We hang a faceted ball from a rope and feed it by a cord; both meet it at this cap on the pole. Datum: the pole, z up, on a ridge along y, 44 mm long, from which two facets fall away at 7.2 degrees; eight steeper ones lie round these, partly under the cap. The shell there, flat beneath at 2.95 mm below the pole, has a slot, 7 mm in x and 18 in y, centred at x = -10, and four 4 mm holes at radius 20, 14 degrees off the x axis, for 2.5 mm cable ties. An M4 eye bolt, its shank 6 mm long, and its nut stand on the axis. A plug housing, 15 x 16 x 10 mm, sits with its underside's middle at (15, -12.5, 9), turned 26 degrees and rising at 22; one tie holds it. Its five 1.3 mm wires must reach the slot without touching the shell's edge. The pull is up to 33 N. It comes off for free runs. Five a year.

Tilted seat, tunnels and a ridged underside would take many set-ups to mill, and five a year pay for no mould. Sintered PA12 gives them in one piece.

It is a 52 mm disc, its top 4 mm above the pole in the middle and 1 at the rim, its underside fitted to all the facets that it covers with 0.06 mm for the powder's grain. A boss that rises to 7 mm carries the eye bolt. The nut sits in a hexagonal pocket from below, under 2.6 mm of nylon; 33 N shears that at about 0.5 MPa. The four ties take some 8 N each.

A lip reaches down into the shell's slot. It locates the cap and lines the edge for the wires. These enter through two collars, 4.4 mm in bore, at y = ±15, and run to the slot in two channels under the cap. Channels open down to the shell, to z = -1, would cut the lip up to 0.2 mm below the shell's edge, just where the wires cross it, and there they could chafe. So the channels end at z = 0: that leaves 0.7 mm of nylon or more over the edge, and 2 mm of height for the wires. Toward the collars this floor thins to nothing; if it flakes there, the wires lie on the shell's facet, away from the slot's edge.

The plug lies on a tilted saddle with a tunnel for its tie. Left whole, the saddle's corner would cover more than half of the tie hole at (19.4, -4.8), leave a gap of 1.4 mm and stand in that tie's way to the rim. So a slot 4.3 mm wide runs from the hole outward through this corner, open up to z = 11. Its floor, at z = 2, lies a little under the disc's top beside the hole, so that nothing of the saddle's foot is left in the way.

CAD program (build123d, mm):

```python
"""Cap. Sits on the ridge at the pole (z = 0), and carries the eye bolt and the plug."""

import math
from build123d import *

BALL_R = 110
HOLLOW_R, BELT_R, CROWN_PAD_D = 106, 104.5, 32  # the shell's inside: its radius, that at the equator, and the width of the flat under the pole
RING_WINDOW_R = 2.2
LEAD_SLOT, LEAD_SLOT_X, LEAD_LIP, LEAD_BORE, LEAD_Y, LEAD_WAY_HIGH = (18, 7), -10, 1, 4.4, 15, 2  # a small plug at the wires' lower end passes the shell's slot
LEAD_COLLAR_D, LEAD_COLLAR_HIGH = 8, 6
CAP_D, CAP_RIM, CAP_HIGH, CAP_FLAT_D = 52, 1, 4, 24
CAP_BOSS_D, CAP_BOSS_HIGH = 12, 7
NUT_POCKET_AF = 7.3
NUT_POCKET_HIGH = 4.4
TIE_W, TIE_T, TIE_ANGLE, TIE_HOLE, TIE_HOLE_R = 2.5, 1, 14, 4, 20
TIE_SLOT_Z = (2, 11)  # floor and top of the slot through the saddle's corner
PLUG_W = 16
PLUG_SEAT, PLUG_HEADING, PLUG_SLOPE = (15, -12.5, 9), 26, 22
SADDLE_L, SADDLE_W, SADDLE_ROOF = 11, 12, 1.5
M4_CLEAR = 4.5
SEAT_PLAY = 0.06
LEAD_IN = 0.3
CORNER_R = 2
PHI = (1 + math.sqrt(5)) / 2
ICOSAHEDRON = dict(A=(0, -1, PHI), B=(1, -PHI, 0), C=(PHI, 0, 1), D=(-1, -PHI, 0), F=(PHI, 0, -1), a=(0, 1, PHI), b=(1, PHI, 0))


def node(name):
    """A corner of the shell: the mean of three corners of the icosahedron, brought out to the ball. Two names give the middle between them."""
    points = [sum((Vector(ICOSAHEDRON[c]) for c in n), Vector()).normalized() * BALL_R for n in name.split("/")]
    return sum(points, Vector()) / len(points)


def mirrored(points):
    """Those points, and their images in the two upright planes where these differ."""
    centre = middle(points)
    return [[Vector(sx * p.X, sy * p.Y, p.Z) for p in points] for sx in ((1, -1) if abs(centre.X) > 0.01 else (1,)) for sy in ((1, -1) if abs(centre.Y) > 0.01 else (1,))]


def middle(points):
    return sum(points, Vector()) / len(points)


QUARTER = {
    "shut": ["AAa Aaa AaC", "AAa AAC AaC", "AAA AAC AAa", "AAA AAB AAD", "AAA AAB AAC", "ABC ACC BCC", "ABB BBB BBD", "ABB BBB BBC", "BBB BBC BBC/BBF", "BBC BCF BBC/BBF", "BCF CCF CCF/CFF"],
    "open": ["AaC AAC ACC", "AaC ACC aCC", "AAB AAC ABC", "AAC ABC ACC", "AAB AAD ABD", "AAB ABB ABD", "AAB ABB ABC", "ABB ABC BBC", "ABC BBC BCC", "ABB ABD BBD", "ABD BBD BDD", "BBC BCC BCF", "BCC BCF CCF"],
    "ring": ["CCC ACC aCC", "CCC ACC BCC", "CCC BCC CCF"],
}
FACETS = [(corners, kind) for kind, rows in QUARTER.items() for row in rows for corners in mirrored([node(name) for name in row.split()])]
POLE = node("AAa").Z  # height of the ridge under the cap above the ball's centre
BELT_HIGH, CROWN_PAD_Z = (math.sqrt(HOLLOW_R**2 - r**2) for r in (BELT_R, CROWN_PAD_D / 2))
TIE_SPOTS = [(TIE_HOLE_R * math.cos(math.radians(a)), TIE_HOLE_R * math.sin(math.radians(a))) for a in (TIE_ANGLE, -TIE_ANGLE, 180 + TIE_ANGLE, 180 - TIE_ANGLE)]
BOTTOM, TOP = (Align.CENTER, Align.CENTER, Align.MIN), (Align.CENTER, Align.CENTER, Align.MAX)


def dome():
    """The solid upper half of the polyhedron."""
    rim = {round(math.atan2(p.Y + 1e-6, p.X), 3): p for corners, _ in FACETS for p in corners if abs(p.Z) < 1e-6}
    outlines = [corners for corners, _ in FACETS] + [[rim[bearing] for bearing in sorted(rim)]]
    return Solid(Shell([Face(Wire.make_polygon(outline)) for outline in outlines]))


def lead_slot(less=0):
    with BuildSketch() as slot:
        with Locations((LEAD_SLOT_X, 0)):
            RectangleRounded(LEAD_SLOT[1] - 2 * less, LEAD_SLOT[0] - 2 * less, RING_WINDOW_R - less)
    return slot.sketch


PLUG_ON_CAP = Pos(PLUG_SEAT) * Rot(0, 0, PLUG_HEADING) * Rot(0, -PLUG_SLOPE, 0)

with BuildPart() as cap:
    with BuildSketch(Plane.XZ):
        with BuildLine():
            Polyline((CAP_FLAT_D / 2, CAP_HIGH), (0, CAP_HIGH), (0, -CAP_BOSS_HIGH), (CAP_D / 2, -CAP_BOSS_HIGH), (CAP_D / 2, CAP_RIM))
            TangentArc((CAP_FLAT_D / 2, CAP_HIGH), (CAP_D / 2, CAP_RIM), tangent=(1, 0))
        make_face()
    revolve(axis=Axis.Z)
    Cylinder(CAP_BOSS_D / 2, CAP_BOSS_HIGH, align=BOTTOM)
    with Locations((0, -LEAD_Y), (0, LEAD_Y)):
        Cylinder(LEAD_COLLAR_D / 2, LEAD_COLLAR_HIGH, align=BOTTOM)
    fillet(cap.edges().filter_by_position(Axis.Z, LEAD_COLLAR_HIGH, LEAD_COLLAR_HIGH), CORNER_R / 2)
    with Locations(PLUG_ON_CAP):
        Box(SADDLE_L, SADDLE_W, PLUG_SEAT[2], align=TOP)
        with Locations((0, 0, -SADDLE_ROOF)):  # tunnel for the plug's tie
            Box(TIE_W + 1, 2 * PLUG_W, TIE_T + 0.6, align=TOP, mode=Mode.SUBTRACT)
    with Locations((0, 0, SEAT_PLAY - POLE)):  # room for the powder's grain
        add(dome(), mode=Mode.SUBTRACT)
    # A lip in the shell's slot locates the cap and lines the edge; the wires' two ways under the cap end at z = 0, and pass over it
    extrude(lead_slot(LEAD_IN), amount=CROWN_PAD_Z - POLE)
    with BuildSketch(Plane.XY.offset(LEAD_WAY_HIGH)):
        for side in (1, -1):
            SlotCenterPoint((LEAD_SLOT_X / 2, side * (LEAD_Y + LEAD_BORE) / 2), (0, side * LEAD_Y), LEAD_BORE - LEAD_IN)
    extrude(amount=-LEAD_WAY_HIGH, mode=Mode.SUBTRACT)
    extrude(Pos(0, 0, LEAD_WAY_HIGH) * lead_slot(LEAD_IN + LEAD_LIP), amount=-CAP_BOSS_HIGH, mode=Mode.SUBTRACT)
    with BuildSketch(Plane.XY.offset(NUT_POCKET_HIGH)):
        RegularPolygon(NUT_POCKET_AF / 2, 6, major_radius=False)
    extrude(amount=-CAP_BOSS_HIGH, mode=Mode.SUBTRACT)
    Hole(M4_CLEAR / 2)
    with Locations(*[(x, y, CAP_HIGH) for x, y in TIE_SPOTS]):
        Cylinder(TIE_HOLE / 2, CAP_D / 4, align=TOP, mode=Mode.SUBTRACT)
    # The saddle's corner stands over one of these holes: a slot opens it, and lets its tie out past the rim
    tie_x, tie_y = TIE_SPOTS[1]
    with BuildSketch(Plane.XY.offset(TIE_SLOT_Z[0])):
        SlotCenterPoint((1.15 * tie_x, 1.15 * tie_y), (tie_x, tie_y), TIE_HOLE + LEAD_IN)
    extrude(amount=TIE_SLOT_Z[1] - TIE_SLOT_Z[0], mode=Mode.SUBTRACT)
    with Locations(*[(0, y, LEAD_COLLAR_HIGH) for y in (-LEAD_Y, LEAD_Y)]):
        Cylinder(LEAD_BORE / 2, CAP_D / 4, align=TOP, mode=Mode.SUBTRACT)

result = cap.part
```
